Two leads leave a servo motor through plastic walls, and each needs a bush that seals, guides and anchors it. Datum: the lead's axis, z = 0 at the wall's outer face.

- Lead: round thermoplastic jacket, 6.5 mm.
- Wall: 3.0 thick. Its opening is an arch of 4.25 radius, whose sides flare 5° to a flat foot 5.0 below the axis. In one of the two places the foot is closed by a rubber seal, not by the wall.
- Behind the wall there is room for 14.4 in width, 4.6 above the axis and 6.2 below.
- A pull of 100 N or a twist on the lead must not reach the wires inside.
- Dust-tight and proof against water jets.
- The lead may be bent right at the wall.
- 100,000 a year.

A loose grommet would let the jacket slip, so the bush is moulded on the lead in TPU, which fuses with the jacket and seals there as well.

The neck follows the arch and is 0.15 larger all round, so it is squeezed tight in the wall. Its flat foot stops it from turning, which deals with the twist.

For the pull there is a plate behind the wall, 14 wide, 9.6 high and 2.5 thick. Its edges are rounded by 0.5, so outside the opening about 50 mm² of it bears flat on the wall, and 100 N makes 2.0 MPa, which TPU carries. The plate just fits the room that is given.

Outside, a round lip of 9.6 mm covers the arch's edge and keeps the bush from sliding in. From there a tail tapers over 2.5 mm to a 0.9 wall, so that the lead bends gradually and not at a sharp edge.

CAD program (FreeCAD, mm):

```python
"""Lead bush. z = 0 is the wall's outer face. It is moulded on the lead and fuses with its jacket; the plate behind the wall takes a pull, and the neck a twist"""

import math
import FreeCAD as App
import Part
from FreeCAD import Vector

MOULD_DRAFT = 1
OUTLET_LEAD_H = 6.2
GASKET_GAP = 1.2
LEAD_D = 6.5
BUSH_HOLE, BUSH_WALL, BUSH_D, BUSH_TAIL, BUSH_SQUEEZE = 8.5, 3, 9.6, 3.5, 0.15
BUSH_FLARE, BUSH_FLAT = 5, OUTLET_LEAD_H - GASKET_GAP  # its neck is an arch on a flat foot, so it can't turn
ANCHOR_W, ANCHOR_T = 14, 2.5  # behind the wall: a pull of 100 N presses it with 2.0 MPa


def polar(radius, angle):
    return radius * math.cos(math.radians(angle)), radius * math.sin(math.radians(angle))


def lean(height, angle):
    """How far a wall of that height leans at that angle."""
    return height * math.tan(math.radians(angle))


def outline(points, y=0.0):
    """A closed wire across y, from (x, z) or (x, z, corner radius)."""
    corners = [Vector(p[0], y, p[1]) for p in points]
    pieces = []
    for i, p in enumerate(points):
        at = corners[i]
        if len(p) == 2:
            pieces.append((at, at, None))
            continue
        u = (corners[i - 1] - at).normalize()
        v = (corners[(i + 1) % len(corners)] - at).normalize()
        half = u.getAngle(v) / 2
        start = at + u * (p[2] / math.tan(half))
        end = at + v * (p[2] / math.tan(half))
        middle = at + (u + v).normalize() * (p[2] / math.sin(half) - p[2])
        pieces.append((start, end, Part.Arc(start, middle, end).toShape()))
    edges = []
    for i, (start, end, arc) in enumerate(pieces):
        edges.append(Part.LineSegment(pieces[i - 1][1], start).toShape())
        if arc:
            edges.append(arc)
    return Part.Wire(edges)


def half_section(points):
    """The section to revolve, from (radius, z) or (radius, z, corner radius)."""
    return Part.Face(outline(points))


def bush_neck(grow=0.0):
    """The opening for a lead's bush: an arch whose sides flare to a flat foot, toward -y."""
    r, flat = BUSH_HOLE / 2 + grow, BUSH_FLAT + grow
    x, y = polar(r, BUSH_FLARE)
    foot = x + lean(y + flat, BUSH_FLARE)
    right, left = Vector(x, y, 0), Vector(-x, y, 0)
    arch = Part.Arc(right, Vector(0, r, 0), left).toShape()
    sides = Part.makePolygon([left, Vector(-foot, -flat, 0), Vector(foot, -flat, 0), right])
    return Part.Face(Part.Wire([arch] + sides.Edges))


def anchor_section(y, inset=0.0):
    """The plate's rounded outline at that y, drawn in by the inset."""
    x = ANCHOR_W / 2 - inset
    h = ANCHOR_T / 2 + lean(foot, MOULD_DRAFT) - inset
    z, corner = -BUSH_WALL - ANCHOR_T / 2, 0.5 - inset
    return outline([(-x, z - h, corner), (x, z - h, corner), (x, z + h, corner), (-x, z + h, corner)], y)


bore, lip, foot, top = LEAD_D / 2, BUSH_D / 2, BUSH_FLAT + BUSH_SQUEEZE, BUSH_HOLE / 2 + BUSH_SQUEEZE

neck = bush_neck(BUSH_SQUEEZE).extrude(Vector(0, 0, -BUSH_WALL - ANCHOR_T / 2))

length = foot + top + 0.05
anchor = Part.makeLoft(
    [anchor_section(-foot), anchor_section(-foot + length, lean(length, MOULD_DRAFT))], True, True
)

tail = half_section([(0, 0), (lip, 0), (lip, 1, 0.5), (bore + 0.9, BUSH_TAIL), (0, BUSH_TAIL)])
tail = tail.revolve(Vector(0, 0, 0), Vector(0, 0, 1), 360)

bush = neck.fuse(anchor).removeSplitter().fuse(tail).removeSplitter()
depth = BUSH_WALL + 2 * ANCHOR_T
bush = bush.cut(Part.makeCylinder(bore, depth + BUSH_TAIL + 1, Vector(0, 0, -depth)))

result = bush.removeSplitter()
Part.show(result)
```
